- Backs the fixed end of a chest strap where it is anchored to the side of a stiff plastic body shell.
- The strap is 50 mm wide and 2 mm thick. It lies on this piece, is sewn to it, and its end can be trimmed to suit.
- One 6 mm rivet passes through strap, piece and shell; take its centre as the datum. A 14 mm washer sits on the strap.
- The strap pulls forward with up to 300 N.
- Worn over clothing, indoors; the edge may rub the wearer's arm.
- Two a year.

The whole 300 N arrives at one rivet, so this piece doubles the webbing there. Two 2 mm layers on a 6.2 mm hole give 300 / (6.2 × 4) = 12 MPa, where the strap alone would see 24.

It is cut flat from webbing with sealed edges, since a cut edge would fray under the arm. The rear end narrows to a 13 mm radius centred on the rivet. That leaves about 10 mm of fabric behind the hole, the side the rivet bears on, and no loose corners to lift. The strap is trimmed to the same tip.

Ahead of the rivet the piece runs on for 36 mm, well past the washer, which gives the stitching its length. It is 54 mm wide, so a 2 mm border shows on each side of the strap and keeps the strap's edge off the shell.

CAD program (CadQuery, mm):

```python
"""Chafe."""

import cadquery as cq

LARGE_RIVET_HOLE = 6.2
WEB_T = 2
STRAP_END = 13
CHAFE_TIP = (22, 0, STRAP_END)  # the chest strap lies on its chafe, and is cut to the same tip
CHAFE = [CHAFE_TIP, (-15, 27, 4), (-36, 27, 2), (-36, -27, 2), (-15, -27, 4)]


def plate(corners, thickness):
    """A flat plate with rounded corners (x, y, radius)."""
    part = cq.Workplane("XY").polyline([(x, y) for x, y, _ in corners]).close().extrude(thickness)
    for x, y, radius in corners:
        part = part.edges(cq.selectors.NearestToPointSelector((x, y, thickness / 2))).fillet(radius)
    return part


result = (
    plate(CHAFE, WEB_T)
    .faces(">Z")
    .workplane(origin=(0, 0, 0))
    .hole(LARGE_RIVET_HOLE)
)
```
